- Moving thumb of a powered artificial hand. Datum: its pivot; x along the thumb, z to its back, y across.
- Pivot: a 2.97 mm pin in a bronze bush, 4 mm outside and 10 mm long. The base's fork is 10.2 mm wide inside; its cheeks have a 10.3 mm radius.
- Travel 60 degrees. When open, the thumb must stop on a shoulder of the base, 80 degrees from x toward z, at 9.2 to 12 mm radius.
- Return spring: 4.6 mm wide, up to 8.4 N, hooked on a 2 x 9.9 mm pin at 6.2 mm radius, 110 degrees.
- A 0.8 mm tendon arrives from the base below with 84 N. It ends on a drum, 6 mm across flats and 5.5 mm long, held by an M2 screw in a 3.5 mm insert. Bend radius at least 4 mm where it slides.
- Rubber pad from x 24 to the tip, bonded at z -2.8 as far as x 39.
- Tip 60 to 70 mm from the pivot; 12 N there.
- 200 a year, outdoors.

A curved body with inner tendon ways suits resin printing at this number. Resin is brittle, so the bush and insert are bonded, and the pivot and spring-pin holes are reamed.

- The tongue is 9.8 mm wide, 0.2 mm clear of each cheek. A 4.8 mm slot behind the pivot lets the spring swing.
- A spur runs out to 12 mm radius at 80 degrees and lands on the base's shoulder. The stop is thus as wide as the tongue.
- The tendon passes under a 4.5 mm round and over a 4 mm lip to the drum, so it keeps its bend radius.
- The drum sits in a six-sided pocket open to one side. The flats stop it turning; the screw only keeps it in.
- The body is 38 mm straight, then bends 23 degrees for a 27 mm tip, which turns the pad toward the fingers.
- Two barbed sockets let the pad button in, so its hold doesn't rest on glue alone.

CAD program (CadQuery, mm):

```python
"""Thumb."""

import math
import cadquery as cq

FAR = 60  # reaches past the piece
PLAY = 0.1  # a piece that goes into a printed pocket has half of this on each side
FIT = 0.03  # a reamed hole is this much under a pin that is pressed, and over one that is bonded or runs
INSERT_SEAT = 3.6
TIP_BEND, TIP_R = 23, 3
TONGUE_W = 9.8
BUSH_D = 4
LINK_HOLE = 2.03
THUMB_SLOT = 4.8
TENDON_D, TENDON_HOLE, TENDON_WAY, BEND_R = 0.8, 1, 1.6, 4  # a tendon slides round no less than BEND_R
DRUM_FLATS = 6
DRUM_D = 3
DRUM_Y = (-2.1, 3.4)
DRUM_GROOVE = 5.6  # the tendon passes the drum's flanges in a groove that reaches so far along its run
PAD_STUD_D, PAD_BARB_D, PAD_STUD_H = 3, 3.8, 3
PAD_Z, PAD_TIP_Z = -2.8, -1.2
THUMB_OPEN = 55
THUMB_L = 38, 27
THUMB_TONGUE_R, THUMB_CHEEK_R = 8.6, 10.3
THUMB_HOOK = (6.2, 110)
THUMB_WAY, THUMB_PAD_START = ((9, -3.7), 4.5, (18.6, -7.1), (21, 1.6)), 24
HEEL_ANGLE, HEEL_R = 135, 12  # where the open thumb's spur lands on its base


def polar(radius, angle, at=(0, 0)):
    return at[0] + radius * math.cos(math.radians(angle)), at[1] + radius * math.sin(math.radians(angle))


def across(points, width):
    """Extrudes a side view (x, z) to a width centred on y = 0."""
    return cq.Workplane("XZ").polyline(points).close().extrude(width / 2, both=True)


def rod(point, d, length=FAR):
    """A cylinder along Y through a point of the side view, centred on y = 0."""
    return cq.Workplane("XZ", origin=(point[0], 0, point[1])).circle(d / 2).extrude(length / 2, both=True)


def oblong(plane, length, width, radius):
    """The outline of a rectangle with round corners."""
    x, y, m = length / 2, width / 2, radius * (1 - math.sqrt(0.5))
    return (
        cq.Workplane(plane)
        .moveTo(-x, radius - y)
        .threePointArc((m - x, m - y), (radius - x, -y))
        .lineTo(x - radius, -y)
        .threePointArc((x - m, m - y), (x, radius - y))
        .lineTo(x, y - radius)
        .threePointArc((x - m, y - m), (x - radius, y))
        .lineTo(radius - x, y)
        .threePointArc((m - x, y - m), (-x, y - radius))
        .close()
        .val()
    )


def smooth(rows, x):
    """The row at x on a smooth curve through rows, whose first value is their x."""
    k = min(max(sum(r[0] <= x for r in rows) - 1, 0), len(rows) - 2)
    before, a, b, after = rows[max(k - 1, 0)], rows[k], rows[k + 1], rows[min(k + 2, len(rows) - 1)]
    h = b[0] - a[0]
    t = (x - a[0]) / h
    return [(1 + 2 * t) * (1 - t) ** 2 * a[i] + t * t * (3 - 2 * t) * b[i]
            + t * (1 - t) * h * ((1 - t) * (b[i] - before[i]) / (b[0] - before[0]) - t * (after[i] - a[i]) / (after[0] - a[0])) for i in range(1, len(a))]


def digit_body(straight, tip, wide, high):
    """The thumb's body with its fixed bend and blunt tip; wide and high are its sizes at the pivot."""
    length = straight + tip
    rows = [(-4, 1, 1), (2, 0.99, 1), (0.55 * straight, 0.87, 0.87), (straight, 0.86, 0.82), (straight + tip / 2, 0.85, 0.67), (length, 0.74, 0.53)]
    sections = []
    for k in range(13):
        run = -4 + (length + 4) * k / 12
        w, h = smooth(rows, run)
        lean = TIP_BEND * min(max((run - straight) / 16 + 0.5, 0), 1)
        x, z = polar(max(run - straight, 0), -TIP_BEND, (min(run, straight), 0))
        nx, nz = polar(1, -lean)
        plane = cq.Plane(origin=(x, 0, z), xDir=(0, 1, 0), normal=(nx, 0, nz))
        sections.append(oblong(plane, wide * w, high * h, high * h * (0.54 - 0.16 * h)))
    body = cq.Workplane(obj=cq.Solid.makeLoft(sections))
    return body.faces(">X").edges().fillet(TIP_R)


def pad_line(straight, tip, start):
    """Side view of all that lies on the pad's side of its bonded face."""
    end = polar(PAD_TIP_Z + 0.6, 90 - TIP_BEND, polar(tip + 2, -TIP_BEND, (straight, 0)))
    return [(start, -FAR), (start, PAD_Z), (straight + 1, PAD_Z), end, (end[0], -FAR)]


def pad_studs(straight, tip, start, play=0):
    """Two barbed studs that button the pad into the thumb; with play, their sockets."""
    _, _, knee, end, _ = pad_line(straight, tip, start)
    neck, barb = PAD_STUD_D / 2 + play, PAD_BARB_D / 2 + play
    stud = (
        cq.Workplane("XZ")
        .polyline([(0, -1), (neck, -1), (neck, PAD_STUD_H - 1.4), (barb, PAD_STUD_H - 1.2), (neck - 0.3, PAD_STUD_H + play), (0, PAD_STUD_H + play)])
        .close()
        .revolve(360, (0, 0, 0), (0, 1, 0))
    )
    return [stud.translate((x, 0, PAD_Z + max(x - knee[0], 0) * (end[1] - PAD_Z) / (end[0] - knee[0]))) for x in (max(start + 4, 23.5), straight + 0.58 * tip)]


def tendon_end(body, guide, radius, lip, drum):
    """Cuts the slot through which a tendon reaches its drum, and the drum's six-sided pocket with the tendon's groove and the seat of its insert."""
    run = drum[0] - guide[0], drum[1] - guide[1]
    slope = math.degrees(math.atan2(run[1], run[0]) + math.asin((radius + DRUM_D / 2 + TENDON_D) / math.hypot(*run)))
    slot = (
        across([(-1, -15), (-1, guide[1] - radius + 0.5), guide, polar(radius - PLAY, slope - 90, guide), polar(DRUM_D / 2 + TENDON_HOLE, slope + 90, drum),
                polar(DRUM_D / 2 - TENDON_HOLE, slope + 90, drum), polar(BEND_R - PLAY, slope + 90, lip), lip, (lip[0], -15)], TENDON_WAY)
        .cut(rod(guide, 2 * radius))
        .cut(rod(lip, 2 * BEND_R))
    )
    pocket = (
        cq.Workplane("XZ", origin=(drum[0], DRUM_Y[0], drum[1]))
        .polygon(6, 2 * (DRUM_FLATS + PLAY) / math.sqrt(3))
        .extrude(DRUM_Y[0] - FAR)
    )
    groove = (
        cq.Workplane("XZ", origin=(drum[0], 0, drum[1]))
        .transformed(rotate=(0, 0, slope))
        .center(-DRUM_GROOVE / 2, DRUM_D / 2 + PLAY)
        .rect(DRUM_GROOVE, TENDON_WAY)
        .extrude(-FAR)
        .edges("|Y")
        .fillet(TENDON_WAY / 2 - 0.1)
    )
    seat = cq.Workplane("XZ", origin=(drum[0], 0, drum[1])).circle(INSERT_SEAT / 2).extrude(3.2 - DRUM_Y[0])
    return body.cut(slot).cut(pocket).cut(groove).cut(seat)


hook = polar(*THUMB_HOOK)
thumb = (
    digit_body(*THUMB_L, 19, 2 * THUMB_TONGUE_R + 0.6)
    .cut(across(pad_line(*THUMB_L, THUMB_PAD_START), FAR))
    .cut(cq.Workplane("XY").box(FAR, FAR, FAR).translate((-FAR / 2, 0, 0)))
)

# room for the base's cheeks
for out in (-1, 1):
    cheek = cq.Workplane("XZ", origin=(0, out * TONGUE_W / 2, 0))
    depth = -out * (FAR - TONGUE_W / 2)
    thumb = thumb.cut(cheek.circle(THUMB_CHEEK_R + 0.7).extrude(depth))
    thumb = thumb.cut(
        cq.Workplane("XZ", origin=(0, out * TONGUE_W / 2, 0))
        .polyline([(0, 0), (THUMB_CHEEK_R + 0.8, 0), (THUMB_CHEEK_R + 2, -12), (0, -12)])
        .close()
        .extrude(depth)
    )

thumb = thumb.union(rod((0, 0), 2 * THUMB_TONGUE_R, TONGUE_W))
thumb = thumb.cut(across([(1, 10), (0.5, 0), (-2.6, 0), (-2.6, -10), (-12, -10), (-12, 10)], THUMB_SLOT))

spur = HEEL_ANGLE - THUMB_OPEN
heel = (
    across([polar(4, spur), polar(HEEL_R, spur), (5, HEEL_R - 0.6), (15, 6), (15, 3)], TONGUE_W)
    .edges(cq.selectors.NearestToPointSelector((5, 0, HEEL_R - 0.6)))
    .fillet(8)
)
thumb = (
    thumb.union(heel)
    .union(rod((0, 0), BUSH_D + 1.6, THUMB_SLOT))
    .cut(rod((0, 0), BUSH_D + FIT))
    .cut(rod(hook, LINK_HOLE))
)

for socket in pad_studs(*THUMB_L, THUMB_PAD_START, PLAY / 2):
    thumb = thumb.cut(socket)

result = tendon_end(thumb, *THUMB_WAY)
```
